In the track tensioner of our sprayer, a screw pushes a yoke that carries the rear idler wheel. This piece is the yoke's bridge: it takes the screw's push and passes it to the two arms.

Measure forward from the idler's axle. The arms are steel, 6 mm thick and 40 mm high, with inner faces 121 mm apart; they end at 211 mm. The M16 screw lies on the centre line, level with the axle, and turns in this piece to move it through 60 mm. The idler's teeth reach 113 mm. At full forward travel the screw's hexagon begins at 215 mm.

The track's pull at peak torque, with preload, puts 5 kN on the screw. Mud gets everywhere. Quantity: 300 a year.

It is a short beam, pushed in the middle and held at both ends. A length of 40 × 20 flat bar in S235 does this with one saw cut, one drilled hole and an M16 thread. It is 121 mm long, so it fits between the arms and can be welded to them; its 40 mm height matches theirs.

The 20 mm thickness comes from bending. Between the arms' centres, 127 mm apart, 5 kN gives 159 N m. At the threaded hole only 24 mm of the height is left: 24 × 20² / 6 = 1,600 mm³, so 99 MPa. A 12 mm bar would reach 276 MPa, above the steel's 235.

The thickness also gives the screw 20 mm of thread, 1.25 times its diameter. With its front face at the arms' ends, 211 mm, it stops 4 mm short of the screw's hexagon.

The part in CadQuery (millimetres):

```python
"""Crosshead. x runs across, y along its height, z forward from its rear face, which lies 191 mm ahead of the idler's axle; the screw's axis is at x = y = 0."""

import cadquery as cq

BEAM_IN = 64
BEAM_T = 3
BEAM_OUT = BEAM_IN + BEAM_T
YOKE_T = 6
YOKE_H = 40
CROSSHEAD_T = 20
YOKE_IN = BEAM_OUT - 0.5 - YOKE_T

result = (
    cq.Workplane("XY")
    .rect(2 * YOKE_IN, YOKE_H)
    .circle(16 / 2)  # M16
    .extrude(CROSSHEAD_T)
)
```
